- This part closes one end of a wedge-shaped oil mist filter, borders its media and carries the oil trough.
- Datum: underside of the mouth frame, on the wedge's centreline.
- The wedge drops through a window 115 mm wide and 381 mm long, which is 388 mm long over its middle 53.1 mm to pass the trough and the rivet heads; the wedge's two ends stand 380 mm apart outside. Its faces lean inward 4° going down.
- Mouth frame: a tab 60 mm wide lies against the end's inner face, with 3.1 mm holes at ±20 mm, 12 mm down. The tab's inside bend fills the corner for the first 1.2 mm.
- Trough: it wraps the end from outside, 51.1 mm wide inside at 450 mm down, where its 1.2 mm floor bend begins. It has a 3.1 mm hole on the centreline, 439 mm down.
- A meshed media pack lies inside each sloping face.
- Loads: half a wet filter, 32 N, and 1,800 Pa pressing inward.
- Oily air; 1,800 a year.

Two jobs set the shape: hanging the trough from the mouth frame, and framing the media. A tapered channel does both. It is laser cut and bent from 0.6 mm galvanised DX51D, 114 mm wide at the top and 51.1 mm at the foot, which leaves 0.5 mm a side in the window.

Under 1,800 Pa the web, taken as a strip across its widest 114 mm, sees 0.75 × 0.0018 × (114 / 0.6)² = 49 MPa, which is modest for mild steel.

The side lips are 22 mm deep. They keep the outer meshes in and leave 380 − 44 = 336 mm of each face open.

Three 3.1 mm holes take rivets: two to the mouth's tab, one to the trough. The upper pair carries 32 / 2 = 16 N each.

A notch 62 mm wide and 1.8 mm deep in the top edge clears the tab's bend; without it the end could not seat against the frame. The foot stops at 450 mm, just above the trough's own bend.

The model, in CadQuery:

```python
"""Filter end, lying on its outer face: y = 0 is the underside of the mouth frame, and down is -Y."""

from math import cos, radians, sqrt, tan
import cadquery as cq

THIN = 0.6
T = 1.2
SIDES = (-1, 1)
WEDGE_H = 450
WEDGE_W = 114
TAPER = 4
WEDGE_LIP = 22
MOUTH_TAB = 60
RIVET_HOLE, RIVETS = 3.1, [(-20, -12), (20, -12), (0, 11 - WEDGE_H)]


def flange(edge, toward, length, height, t):
    """A flange that starts at the middle of a sheet's edge."""
    k = sqrt(0.5)
    return (
        cq.Workplane("XZ")
        .moveTo(0, 0)
        .threePointArc((2 * t * k, 2 * t * (1 - k)), (2 * t, 2 * t))
        .lineTo(2 * t, height)
        .lineTo(t, height)
        .lineTo(t, 2 * t)
        .threePointArc((t * k, 2 * t - t * k), (0, t))
        .close()
        .extrude(length / 2, both=True)
        .rotate((0, 0, 0), (0, 0, 1), toward)
        .translate((*edge, 0))
    )


def wedge_half(drop):
    return WEDGE_W / 2 - drop * tan(radians(TAPER))


def tapered_channel(inset, span, lip):
    """Its lips lie so far inside the wedge's two faces."""
    (a, b), (top, foot) = span, (wedge_half(drop) - (inset + 2 * THIN) / cos(radians(TAPER)) for drop in span)
    channel = (
        cq.Workplane("XY")
        .polyline([(top, -a), (-top, -a), (-foot, -b), (foot, -b)])
        .close()
        .extrude(THIN)
    )
    for s in SIDES:
        channel = channel.union(
            flange((s * (top + foot) / 2, -(a + b) / 2), 90 - s * (90 + TAPER), b - a - 2, lip, THIN)
        )
    return channel


cutouts = (
    cq.Workplane("XY")
    .rect(MOUTH_TAB + 2, 3 * T)  # clears the bend of the mouth's tab
    .extrude(THIN)
    .union(cq.Workplane("XY").pushPoints(RIVETS).circle(RIVET_HOLE / 2).extrude(THIN))
)

result = tapered_channel(0, (0, WEDGE_H), WEDGE_LIP).cut(cutouts)
```
